The fixed bearing of a ball screw needs something to hold its outer ring in the cover. Take the bearing's outer end face as zero, plus outwards.

The bearing is 22 mm in diameter, and its outer ring can be pressed between 18 and 22 mm. Its 22 mm seat carries on to +1.0, where it opens into a flat-bottomed recess of 37 mm. That floor has four M3 threads, 7 deep, on a 29 mm circle. A spacer and a locknut turn in the middle, up to 15 mm across, and must go in and out with the retainer fitted. A 30 mm coupling hub turns from +9.9 outwards.

The screw pushes outwards with up to 1,100 N, and the ring must stay clamped whatever the tolerances do. 1,500 a year.

Clamping at any tolerance means that the retainer may touch the bearing but never the recess floor. So it has a lip 1.3 mm long, where the bearing lies 1.0 below the floor, and the flange stays 0.3 mm clear.

The lip is 21.94 mm in diameter and centres in the bearing's own seat. With the 18 mm bore it presses on the outer ring alone. Tightened to 0.8 N m, the four screws clamp it with about 5.3 kN, well over the thrust, so the ring stays clamped. The lip then presses at about 52 MPa, and at most 62 MPa under full thrust, which steel takes easily. The bore also leaves 1.5 mm a side round the locknut.

The flange is 36 mm across and 4 thick, with four 3.4 mm holes. Each screw carries 275 N of thrust. Their 3 mm heads end at +8.3, 1.6 mm short of the hub. It is a round part, so I turn it from free-cutting steel, with lip, bore and seating face in one chucking, and blacken it.

The model, in FreeCAD:

```python
"""Bearing retainer. Its lip centres in the bearing's seat and clamps the outer ring.

z = 0 is the flange's underside, 1.3 outside the bearing's end face; plus is outwards.
"""

import FreeCAD as App
import Part
from FreeCAD import Vector

LEAD_IN = 0.3
FIXED_OD = 22
RETAINER_D, RETAINER_T, RETAINER_LIP, RETAINER_BORE = 36, 4, 1.3, 18
RETAINER_PCD = 29
LIP_D = FIXED_OD - 0.06

flange = Part.makeCylinder(RETAINER_D / 2, RETAINER_T)
flange = flange.makeChamfer(LEAD_IN, [e for e in flange.Edges if isinstance(e.Curve, Part.Circle)])

lip = Part.makeCylinder(LIP_D / 2, RETAINER_LIP, Vector(0, 0, -RETAINER_LIP))
lip = lip.makeChamfer(
    LEAD_IN,
    [e for e in lip.Edges if isinstance(e.Curve, Part.Circle) and e.CenterOfMass.z < -RETAINER_LIP / 2],
)

retainer = flange.fuse(lip).removeSplitter()

hole_z = -RETAINER_LIP - 1
hole_h = RETAINER_LIP + RETAINER_T + 2
holes = [Part.makeCylinder(RETAINER_BORE / 2, hole_h, Vector(0, 0, hole_z))]
screw_hole = Part.makeCylinder(3.4 / 2, hole_h, Vector(RETAINER_PCD / 2, 0, hole_z))
for i in range(4):
    holes.append(screw_hole.rotated(Vector(0, 0, 0), Vector(0, 0, 1), 45 + 90 * i))

retainer = retainer.cut(holes)

result = retainer
Part.show(result)
```
